A return spring winds on a plastic drum, which turns a little over two turns each way per stroke and needs a fixed pin to run on. The drum has a 6 mm bore and is 15.6 mm wide. Its mid-plane lies 8 mm from the face of a 3 mm sheet arm with a 4.5 mm hole. The arm is the only support, and the far side is open. The strip pulls with a steady 10 N at mid-width. The pin must also keep the drum from sliding off, and is fitted with the drum already in place. Indoors and unlubricated, 200 a year.

With one support and 10 N at 8 mm, the bending is only 80 N mm, so the drum's bore sets the diameter and not strength. The pin is turned from 303 stainless to 5.9 mm, which leaves 0.1 mm of running play and won't rust when it runs dry.

It is 16 mm long under the head. The drum thus has 0.4 mm of end play between the arm and a 9 mm head, 2.5 mm thick, that keeps it on. The plain end has a small lead-in, because the pin is pushed through a drum that is already in place.

An M4 screw through the arm holds it, in a thread 7.5 mm long. The round head would turn with that screw, so it has a slot 1.5 mm wide for a screwdriver.

The part in FreeCAD (millimetres):

```python
"""Drum axle."""

import math

import FreeCAD as App
import Part
from FreeCAD import Vector

PITCH = {2: 0.4, 3: 0.5, 4: 0.7, 5: 0.8}
DRILL_POINT = 118
LEAD_IN = 0.3
DRUM_AXLE = 6
AXLE_L, AXLE_HEAD_D, AXLE_HEAD_T, AXLE_SLOT = 16, 9, 2.5, (1.5, 1.2)
AXLE_TAP = (4, 7.5, 10)


def point_of(d):
    return d / 2 / math.tan(math.radians(DRILL_POINT / 2))


def tapped(d, thread, depth):
    core = d - PITCH[d]
    drill = Part.makeCylinder(core / 2, depth)
    point = Part.makeCone(core / 2, 0, point_of(core), Vector(0, 0, depth))
    return Part.makeCylinder(d / 2, thread).multiFuse([drill, point]).removeSplitter()


AXLE_D = DRUM_AXLE - 0.1

r, top = AXLE_D / 2, AXLE_L + AXLE_HEAD_T
lead_in = Part.makeCone(r - LEAD_IN, r, LEAD_IN)
shaft = Part.makeCylinder(r, AXLE_L - LEAD_IN, Vector(0, 0, LEAD_IN))
head = Part.makeCylinder(AXLE_HEAD_D / 2, AXLE_HEAD_T, Vector(0, 0, AXLE_L))
axle = shaft.multiFuse([lead_in, head]).removeSplitter()

tool = tapped(*AXLE_TAP)
axle = axle.cut(tool)

slot_w, slot_t = AXLE_SLOT
slot = Part.makeBox(2 * AXLE_HEAD_D, slot_w, slot_t, Vector(-AXLE_HEAD_D, -slot_w / 2, top - slot_t))
axle = axle.cut(slot)

result = axle.removeSplitter()
Part.show(result)
```
